- A terminal box on a robot's base, where the power cables from the control cabinet plug in. 1,000 a year.
- Datum: the centre of its back, which lies on a flat 2 mm sheet wall. Four M6 screws at ±32 mm; cables of 26, 14 and 7 mm leave through a 50 mm sealing grommet in the middle.
- Rear side: a socket with four M4 screws, 130 × 32 mm apart, and a 112 × 35 mm opening, centred 40 mm from the back.
- Underside: a smaller socket, screws 70 × 32 mm, opening 52 × 35 mm, also 40 mm from the back and 20 mm toward the rear.
- Both sockets reach 20 mm inside.
- A gasketed lid on four M5 screws at ±69 mm.
- IP64; heavy plugs are pulled by hand.
- Another box on the robot holds a board on four M3 screws at ±50 mm, 24 mm above its back. A common body for both would be welcome.

Sharing the casting doubles its number to 2,000 a year, which suits a permanent mould. The box is gravity die-cast in A356, with 1.5° of draft toward the open side. It keeps the four board posts, which are unused here.

The larger socket's 130 mm screw spacing sets the size: 160 mm square and 74 mm deep. The walls are 7 mm and the floor 5 mm. Each corner has a post for a lid screw, and the large socket's screws run into the same posts, so they get 8 mm of thread.

Four sides are milled: the back, the lid face and the two socket faces. Facing leaves about 5 mm of wall at the sockets and takes out the draft, so their gaskets lie flat. The small socket's threads pass through that wall, which still gives M4 more than one diameter of thread.

The model, in FreeCAD:

```python
"""Motor box: its back lies on z = 0, its rear side looks along -x and its underside along +y."""

import math
import FreeCAD as App
import Part
from FreeCAD import Vector

STOCK, DRAFT = 3, 1.5  # extra depth of holes drilled from behind (the back and the lid face are cast with 2 mm to mill off); degrees
PITCH = {3: 0.5, 4: 0.7, 5: 0.8}
CLEARANCE = {6: 6.6}
DRILL_POINT = 140
BOX = 160
BOX_DEPTH = 74
BOX_WALL = 5
BOX_CORNER = 10
LID_SCREW_HALF = 69
BOX_SCREW_HALF = 32
BOARD_T = 1.6
BOARD_HOLE_HALF = 50
BOARD_Z = 24


def level(z):
    return App.Placement(Vector(0, 0, z), App.Rotation())


def across(y, x=0, z=0):
    return App.Placement(Vector(x, y, z), App.Rotation(Vector(1, 0, 0), Vector(0, 0, -1), Vector(0, 1, 0)))


def along(x, y=0, z=0, way=1):
    return App.Placement(Vector(x, y, z), App.Rotation(Vector(0, 1, 0), Vector(0, 0, way), Vector(way, 0, 0)))


def under(z):
    return App.Placement(Vector(0, 0, z), App.Rotation(Vector(1, 0, 0), 180))


def polar(r, angle):
    return r * math.cos(math.radians(angle)), r * math.sin(math.radians(angle))


def corners(x, y):
    return ((x, -y), (x, y), (-x, y), (-x, -y))


def rounded_box(x0, x1, y0, y1, r):
    return [(x1 - r, y0 + r, r), (x1 - r, y1 - r, r), (x0 + r, y1 - r, r), (x0 + r, y0 + r, r)]


def repeated(circles, count):
    """The circles of one sector, all round the origin."""
    return [(*polar(math.hypot(x, y), math.degrees(math.atan2(y, x)) + 360 * k / count), r) for k in range(count) for x, y, r in circles]


CENTRE = ((0, 0),)

BOX_REAR, BOX_BOTTOM = along(-BOX / 2 + 2.6, z=40, way=-1), across(BOX / 2 - 2.6, -20, 40)
BONDED_SEAL = (6.2, 11, 1)  # under each box screw
POWER_SOCKETS = {"24B": 130, "6B": 70}  # bulkhead housings to EN 175301-801: their screws lie this far apart, and 32 across


def outline(circles, inset=0, z=0):
    """The line that runs anticlockwise round circles (x, y, r) like a belt; a negative radius is a hollow."""
    circles = [(x, y, r - inset) for x, y, r in circles]
    following = circles[1:] + circles[:1]
    normals = [math.atan2(b[1] - a[1], b[0] - a[0]) - math.acos((a[2] - b[2]) / math.dist(a[:2], b[:2])) for a, b in zip(circles, following)]

    def point(c, a):
        return Vector(c[0] + c[2] * math.cos(a), c[1] + c[2] * math.sin(a), z)

    edges = []
    for k, (circle, after) in enumerate(zip(circles, following)):
        start, end = normals[k - 1], normals[k]
        sweep = (end - start) % math.tau if circle[2] > 0 else -((start - end) % math.tau)
        edges.append(Part.Arc(point(circle, start), point(circle, start + sweep / 2), point(circle, end)).toShape())
        edges.append(Part.LineSegment(point(circle, end), point(after, end)).toShape())
    return Part.Wire(edges)


def turned(points):
    """A body of revolution about z through corners (r, z)."""
    wire = Part.makePolygon([Vector(r, 0, z) for r, z in points + points[:1]])
    return Part.Face(wire).revolve(Vector(0, 0, 0), Vector(0, 0, 1), 360)


def boss(circles, height, edge=0, at=level(0), draft=DRAFT):
    """A drafted pad with a rounded top edge, on one circle or on the outline round several."""
    inset = height * math.tan(math.radians(draft))
    if len(circles) == 1:
        x, y, r = circles[0]
        pad = Part.makeCone(r, r - inset, height, Vector(x, y, 0))
    else:
        pad = Part.makeLoft([outline(circles), outline(circles, inset, height)], True, True)
    if edge:
        pad = pad.makeFillet(edge, [e for e in pad.Edges if e.CenterOfMass.z > height - 0.01])
    return pad.transformed(at.toMatrix())


def flat(at, w, h, height, corner=6):
    """A machined pad, w along x and h along y."""
    face = Part.Face(outline(rounded_box(-w / 2, w / 2, -h / 2, h / 2, corner)))
    return face.extrude(Vector(0, 0, height)).transformed(at.toMatrix())


def holes(at, points, d, depth, kind="drill"):
    """Holes down from `at`; kind is drill, tap or spot (flat bottom)."""
    r = d / 2
    if kind == "spot":
        profile = [(0, -depth), (r, -depth), (r, 0), (0, 0)]
    else:
        drill_r, drill_depth, step = r, depth, []
        if kind == "tap":
            drill_r, drill_depth = round(d - PITCH[d], 1) / 2, depth + 2 * PITCH[d]
            step = [(drill_r, -depth), (r, -depth)]
        tip = drill_r / math.tan(math.radians(DRILL_POINT / 2))
        profile = [(0, -drill_depth - tip), (drill_r, -drill_depth), *step, (r, 0), (0, 0)]
    hole = turned(profile)
    return [hole.transformed((at * App.Placement(Vector(x, y, 0), App.Rotation())).toMatrix()) for x, y in points]


def box_outline():
    return rounded_box(-BOX / 2, BOX / 2, -BOX / 2, BOX / 2, BOX_CORNER)


def box_opening():
    """The inside of a box or lid, which leaves a post in each corner."""
    side, post = BOX / 2 - BOX_WALL - 8, LID_SCREW_HALF - 16
    return repeated([(side, post, 6), (LID_SCREW_HALF, LID_SCREW_HALF, -7), (post, side, 6)], 4)


def box_hollow(depth, at):
    return boss(box_opening(), depth, 3, at)


def box_casting():
    box = boss(box_outline(), BOX_DEPTH + 4, 0, under(BOX_DEPTH + 2))
    box = box.cut(box_hollow(BOX_DEPTH + 2 - BOX_WALL, under(BOX_DEPTH + 2)))
    posts = [boss([(x, y, 5)], BOARD_Z, 0, level(2), 3) for x, y in corners(BOARD_HOLE_HALF, BOARD_HOLE_HALF)]
    return box.fuse(posts).removeSplitter()


flats = [
    flat(under(0), BOX + 12, BOX + 12, 4, 10),  # back
    flat(level(BOX_DEPTH), BOX + 12, BOX + 12, 4, 10),  # lid face
]
drilled = []

# cable way
drilled += holes(under(0), CENTRE, 50, BOX_WALL + 1, "spot")
# box screws
drilled += holes(under(0), corners(BOX_SCREW_HALF, BOX_SCREW_HALF), CLEARANCE[6], BONDED_SEAL[2] + BOX_WALL + STOCK + 1)
# lid screws
drilled += holes(level(BOX_DEPTH), corners(LID_SCREW_HALF, LID_SCREW_HALF), 5, 20 - 10 + 2 * PITCH[5], "tap")
# board posts
board_points = corners(BOARD_HOLE_HALF, BOARD_HOLE_HALF)
post_faces = holes(level(BOARD_Z + 3), board_points, 11, 3, "spot")
# board screws
drilled += holes(level(BOARD_Z), board_points, 3, 10 - BOARD_T + 2 * PITCH[3], "tap")

for size, at in (("24B", BOX_REAR), ("6B", BOX_BOTTOM)):
    length = POWER_SOCKETS[size]
    flats.append(flat(at, length + 16, 48, 4))  # socket face
    flats.append(flat(at * level(-8), length - 18, 35, 8, 5))  # socket hole
    drilled += holes(at, corners(length / 2, 16), 4, 8, "tap")  # socket screws

box = box_casting()
for cuts in (flats, post_faces, drilled):
    box = box.cut(cuts)

result = box.removeSplitter()
Part.show(result)
```
